- A technician pulls a 0.75 kg server power supply out of its bay by this piece, with up to 150 N straight forward.
- Datum: centre of the lower fixing on the front panel's outer face.
- Fixings: two M3 screws from behind the panel, at heights 0 and 29 mm. Each stands 4.1 mm out of the panel's face.
- Room: 35 mm in front of the panel, from 6.2 mm below the datum to 34 mm above it.
- A mains inlet's flange begins 4.6 mm to the left. Beside the upper fixing, a status lamp's round bezel begins 3.0 mm to the left. Exhaust air leaves through a grille behind this piece and to its right, and should be blocked as little as possible.
- Dry indoor air, bare hands.
- Yearly need: 100,000.

A bent rod blocks little air and needs no tool beyond a bender and a drilling jig. I choose 5 mm S235 steel. Treated as a simple beam across 29 mm, it carries 150 × 29 / 4 = 1,090 N·mm, or 89 MPa, well below its 235 MPa yield.

The U stands out 27 mm to the rod's centre and 29.5 mm overall. That leaves an opening 24.5 mm deep and 24 mm high for a finger. The bends have a 6 mm centreline radius, and the ends stay straight for clamping and drilling.

Each end is tapped M3 for 6 mm, in a hole drilled 8 mm deep, so the 4.1 mm screw cannot bottom. The wall round the thread is 1 mm. Powder coating protects the steel, with the threads masked.

CAD program (FreeCAD, mm):

```python
"""Handle."""

import math

import FreeCAD as App
import Part
from FreeCAD import Vector

M3 = 3
M3_DRILL = 2.5
ROD = 5
HANDLE_PITCH = 29
HANDLE_OUT = 27
HANDLE_R = 6
HANDLE_TAP, HANDLE_DRILL = 6, 8
FRONT = Vector(0, -1, 0)  # points out of the front

bend_y = -HANDLE_OUT + HANDLE_R
bend_mid = HANDLE_R * math.sqrt(0.5)

p1 = Vector(0, 0, 0)
p2 = Vector(0, bend_y, 0)
p3 = Vector(0, -HANDLE_OUT, HANDLE_R)
p4 = Vector(0, -HANDLE_OUT, HANDLE_PITCH - HANDLE_R)
p5 = Vector(0, bend_y, HANDLE_PITCH)
p6 = Vector(0, 0, HANDLE_PITCH)
mid_low = Vector(0, bend_y - bend_mid, HANDLE_R - bend_mid)
mid_high = Vector(0, bend_y - bend_mid, HANDLE_PITCH - HANDLE_R + bend_mid)

loop = Part.Wire([
    Part.LineSegment(p1, p2).toShape(),
    Part.Arc(p2, mid_low, p3).toShape(),
    Part.LineSegment(p3, p4).toShape(),
    Part.Arc(p4, mid_high, p5).toShape(),
    Part.LineSegment(p5, p6).toShape(),
])

ends = [Vector(0, 0, z) for z in (0, HANDLE_PITCH)]

profile = Part.Wire([Part.Circle(p1, FRONT, ROD / 2).toShape()])
handle = loop.makePipeShell([profile], True, False)
for end in ends:
    handle = handle.cut(Part.makeCylinder(M3 / 2, HANDLE_TAP, end, FRONT))
    handle = handle.cut(Part.makeCylinder(M3_DRILL / 2, HANDLE_DRILL, end, FRONT))

result = handle
Part.show(result)
```
